A hand-turned shaft, made as a cross of two strips 14 mm wide and 3 mm thick, needs a round bearing surface where it passes through a 3 mm board. The board will be bored 0.2 mm larger than this part. From the shaft centre, an M5 clamp screw runs through 8 mm to the right and 7 mm up, and squeezes the part between flat discs of 70 mm diameter. A separate 0.5 mm shim beside it provides the end float. The load is about 3.5 N, the speed is a few turns a minute, and the shaft's torque of 0.15 N m should lose little here. Play between part and shaft would show in the machine's drawing. Annual quantity: 300.

At this speed and load no rolling bearing is needed: 3.5 N on 32 x 3 mm is under 0.04 MPa. Waxed plywood is enough. With a friction factor of 0.2 it takes 0.2 x 3.5 N x 0.016 m = 0.011 N m.

The clamp screw sets the diameter. Its 5.3 mm hole reaches 13.3 mm from the centre, so a 32 mm disc leaves 2.7 mm of wood outside it. A larger disc would only add drag.

The disc is laser-cut from 3 mm sheet, as thick as the board, and the shim beside it adds the float. The cross slot is 0.2 mm wider than the strips so that it slides on by hand. Nubs at the ends and sides of the slot bite 0.025 mm and hold the disc central on the shaft.

CAD program (build123d, mm):

```python
"""Journal."""

from build123d import *

PLY = 3  # the sheets are sorted by thickness, 2.9 to 3.1
FIT = 0.2  # a slot is so much wider than its tenon
CLEARANCE_D = 5.3
JOURNAL_D = 32
SHAFT_TENON_W = 14
NUB_R, NUB_BITE, NUB_INSET = 1, 0.025, 1.5  # crush nubs in the slot centre the disc on the strips without play
CLAMP_AT = (8, 7)  # off centre, so that the disc fits strips and screw at one angle only


def cross_slot(across=SHAFT_TENON_W, nubs=True):
    """Takes the tenons of the two shaft strips; the cross strip's is so wide across."""
    stand_off = NUB_R - NUB_BITE
    with BuildSketch() as sketch:
        Rectangle(across + FIT, PLY + FIT)
        Rectangle(PLY + FIT, SHAFT_TENON_W + FIT)
        if nubs:
            # Each arm of the cross has a nub at its end and one on each side
            for width, start in ((across, 0), (SHAFT_TENON_W, 90)):
                sides = [(width / 2 - NUB_INSET, side * (PLY / 2 + stand_off)) for side in (-1, 1)]
                with PolarLocations(0, 2, start), Locations((width / 2 + stand_off, 0), *sides):
                    Circle(NUB_R, mode=Mode.SUBTRACT)
    return sketch.sketch


diameter = JOURNAL_D
thickness = PLY

with BuildPart() as disc:
    with BuildSketch():
        Circle(diameter / 2)
        add(cross_slot(), mode=Mode.SUBTRACT)
        with Locations(CLAMP_AT):
            Circle(CLEARANCE_D / 2, mode=Mode.SUBTRACT)
    extrude(amount=thickness)

result = disc.part
```
